The power transistors of a drone's speed controller sit on the underside of its board and need cooling in air up to 40 °C, at 60 A steady. A soft, adhesive, insulating pad, 2 mm thick, covers them; your part sticks to the pad and hangs from it.

Space is tight. From the pad's underside down to the deck there are 4.4 mm. Fore and aft, nut flanges on the deck leave 22.5 mm between them. Across the craft, the rows of holes for the motor wires leave 46 mm. Air moves fore and aft through the bay. The video antenna's lead, 1.2 mm thick, also runs fore and aft, along the middle of the deck under your part; its top is 1.4 mm above the deck.

Nothing else holds the part, so keep it light. 10,000 a year.

Only 4.4 mm of height is free, so the cooling surface has to come from many low fins. The part is 4 mm high, which leaves 0.4 mm to the deck: a 1.5 mm base, with twelve fins 1.4 mm thick and 2.5 mm tall. The fins raise the area facing the air from 968 to about 2,290 mm².

They run fore and aft with the air, with gaps of about 2.5 mm. Their number is even, so a gap lies in the middle, and the antenna lead passes through it with 0.6 mm on each side. The section is the same all along, so it is extruded in 6063-T6, sawn to 22 mm, tumbled and anodised. That length passes between the nut flanges with 0.25 mm at each end. The 44 mm width leaves 1 mm to the wire holes on each side.

The section is 108 mm², so one piece weighs 108 × 22 × 0.0027 = 6.4 g, little for the adhesive pad to hold.

CAD program (FreeCAD, mm):

```python
"""Heat sink."""

import FreeCAD as App
import Part
from FreeCAD import Vector

COOLER, COOLER_BASE, COOLER_FINS, COOLER_FIN = (22, 44, 4), 1.5, 12, 1.4  # under the speed controller; its fins run fore and aft


def cooler_profile():
    """Across the craft; its top is 0, and the fins hang down."""
    _, width, height = COOLER
    pitch = (width - COOLER_FIN) / (COOLER_FINS - 1)
    fins = [(k * pitch - width / 2 + y, z) for k in range(COOLER_FINS) for y, z in ((0, -COOLER_BASE), (0, -height), (COOLER_FIN, -height), (COOLER_FIN, -COOLER_BASE))]
    return [(-width / 2, 0), *fins[1:-1], (width / 2, 0)]


points = [Vector(-COOLER[0] / 2, y, z) for y, z in cooler_profile()]
profile = Part.Face(Part.makePolygon(points + points[:1]))
sink = profile.extrude(Vector(COOLER[0], 0, 0))

result = sink
Part.show(result)
```
